Two lifting eyes sit on the roof of a sheet-steel cabinet. This part gives each eye its thread.

- Eye: standard M16 lifting eye bolt. Its thread is 27 mm long below a flat collar 35 mm across, and the collar must seat fully.
- Roof: 2 mm steel, with a 6 mm steel plate directly beneath it that leads the load to the side wall. Both can be bored to suit and welded from either side.
- Pull: 840 N, straight up, from a lifting beam.
- The eye stays in place, but must be replaceable.
- Inside the cabinet, 40 mm below the roof is free.
- Painted together with the cabinet.
- Quantity: 20 a year.

Eight millimetres of sheet and plate can't hold a 27 mm thread, so the boss brings its own length. It is turned from S235, which welds well to both neighbours, and tapped M16 right through its 28 mm. The eye's thread goes in fully and its collar seats.

The upper part is a flange 36 mm across and 12 mm high, just wider than the eye's collar. It sits on the roof. Below it a 28 mm spigot, 16 mm long, passes through roof and plate and stands out by 8 mm, which leaves room for a weld under the 6 mm plate. That weld takes the lift: 840 N over π x 28 x 3 mm is about 3 MPa.

Around the thread the spigot keeps 6 mm of wall. A 1 mm chamfer helps it into its bore.

The part in build123d (millimetres):

```python
"""Eye boss, drawn upside down: the eye's collar seats on z = 0, and z points down into the cabinet."""

from typing import NamedTuple
from build123d import *

Z = Vector(0, 0, 1)
STANDING = (Align.CENTER, Align.CENTER, Align.MIN)
PITCH = {3: 0.5, 4: 0.7, 5: 0.8, 6: 1, 8: 1.25, 10: 1.5, 16: 2}  # ISO 261 coarse


class Bore(NamedTuple):
    """A hole that enters at a point. A tapped one has its major diameter over the length of its thread."""
    at: Vector
    along: Vector
    d: float
    depth: float
    kind: str = "plain"
    thread: float = 0
    pitch: float = 0
    seat: tuple = (0, 0)
    sink: float = 0


def tapped(m, length, spots, along=-Z, blind=False):
    d, pitch = m if isinstance(m, tuple) else (m, PITCH[m])
    return [Bore(Vector(p), along, d, length + 3 * pitch * blind, "tapped", length, pitch) for p in spots]


def facing(at, z_dir, x_dir=None):
    return Location(Plane(origin=at, x_dir=x_dir, z_dir=z_dir))


BOSS_D, BOSS_H, BOSS_SPIGOT = 36, 12, 28


def boss(at, along, d, length, mode=Mode.ADD):
    with Locations(facing(at, along)):
        Cylinder(d / 2, length, align=STANDING, mode=mode)


def outline(corners, radius=0):
    """A polygon; a corner may give its own radius as a third number."""
    turn = sum(a[0] * b[1] - a[1] * b[0] for a, b in zip(corners, [*corners[1:], corners[0]]))
    with BuildSketch() as shape:
        Polygon(*[c[:2] for c in (corners if turn > 0 else corners[::-1])], align=None)
        for corner in corners:
            if r := corner[2] if len(corner) > 2 else radius:
                fillet(shape.vertices().sort_by_distance((*corner[:2], 0))[0], r)
    return shape.sketch


def turned(profile, mode=Mode.ADD):
    """Revolves corners (radius, z) about z."""
    revolve(Plane.XZ * outline(profile), Axis.Z, mode=mode)


def drill(holes):
    for h in holes:
        if h.kind == "tapped":
            boss(h.at, h.along, h.d, h.thread, Mode.SUBTRACT)
        if h.depth > h.thread:
            boss(h.at, h.along, round(h.d - h.pitch, 1), h.depth, Mode.SUBTRACT)
        if h.seat[0]:
            boss(h.at, h.along, *h.seat, Mode.SUBTRACT)
        if h.sink:
            with Locations(facing(h.at, h.along)):
                Cone(h.sink / 2, h.d / 2, (h.sink - h.d) / 2, align=STANDING, mode=Mode.SUBTRACT)


BOSS_PROFILE = [(BOSS_D / 2, 0), (BOSS_D / 2, BOSS_H), (BOSS_SPIGOT / 2, BOSS_H), (BOSS_SPIGOT / 2, 27), (BOSS_SPIGOT / 2 - 1, 28)]
BOSS_HOLES = tapped(16, 28, [(0, 0, 28)])
profile = BOSS_PROFILE
holes = BOSS_HOLES

with BuildPart() as piece:
    turned([(0, profile[0][1]), *profile, (0, profile[-1][1])])
    drill(holes)

result = piece.part
```
